This piece closes the top of a steel post and carries the levelling screws for a gantry rail.

Take the post's axis as datum. The post is a 150 mm square box with a 6 mm wall, welded all round underneath. Above, four M12 screws hang from a levelling head, at 95 mm to each side across the rail and 105 mm along it. Each is held here by one nut above and one below, and sets the height. On some posts a tray bracket 160 mm wide is welded under one edge, starting 75 mm from the axis.

Loads: 3.5 kN down from a wheel, and in a jam 9.6 kN sideways, acting 144 mm above this piece's top. The post is otherwise airtight while it is being welded. Yearly need: 1,080.

In a jam the sideways load tips the head: 9.6 kN x 144 mm over screws 190 mm apart gives 7.3 kN a pair, 3.6 kN a screw. A quarter of the wheel load brings that to about 4.5 kN.

The screws stand outside the post, 36 mm from its corner, so the plate works as a bracket there. In 12.7 mm S235, over a strip twice as wide as that lever, the stress is 4,500 x 36 / (72 x 12.7² / 6) = 84 MPa.

The plate is 230 x 250 mm, which leaves 20 mm from each screw's centre to the edges. The holes are 13.5 mm, so the screws pass freely and the nuts do the setting. A fifth hole in the middle lets hot air out of the post during welding. Laser cutting makes outline and holes in one go, and the plate is painted.

The part in FreeCAD (millimetres):

```python
"""Cap plate."""

import FreeCAD as App
import Part
from FreeCAD import Vector

T13 = 12.7
CLEAR = {3: 3.4, 4: 4.5, 5: 5.5, 6: 6.6, 8: 9, 10: 11, 12: 13.5}  # ISO 273 medium
CAP_W, CAP_L = 230, 250
JACKS = [(x, y) for x in (-95, 95) for y in (-105, 105)]


def at_z(points, z):
    return [Vector(x, y, z) for x, y in points]


def holes(shape, d, mouths, depth):
    way = Vector(0, 0, -1)
    return shape.cut([Part.makeCylinder(d / 2, depth, p, way) for p in mouths])


def flat(size, thickness, corner=5):
    w, l = size
    box = Part.makeBox(w, l, thickness, Vector(-w / 2, -l / 2, 0))
    upright = [
        e
        for e in box.Edges
        if abs(e.CenterOfMass.x) > w / 2 - 0.01 and abs(e.CenterOfMass.y) > l / 2 - 0.01
    ]
    return box.makeFillet(corner, upright)


plate = flat((CAP_W, CAP_L), T13)
plate = holes(plate, CLEAR[12], at_z(JACKS, T13), T13)
plate = holes(plate, CLEAR[12], [Vector(0, 0, T13)], T13)  # vents the column

result = plate.removeSplitter()
Part.show(result)
```
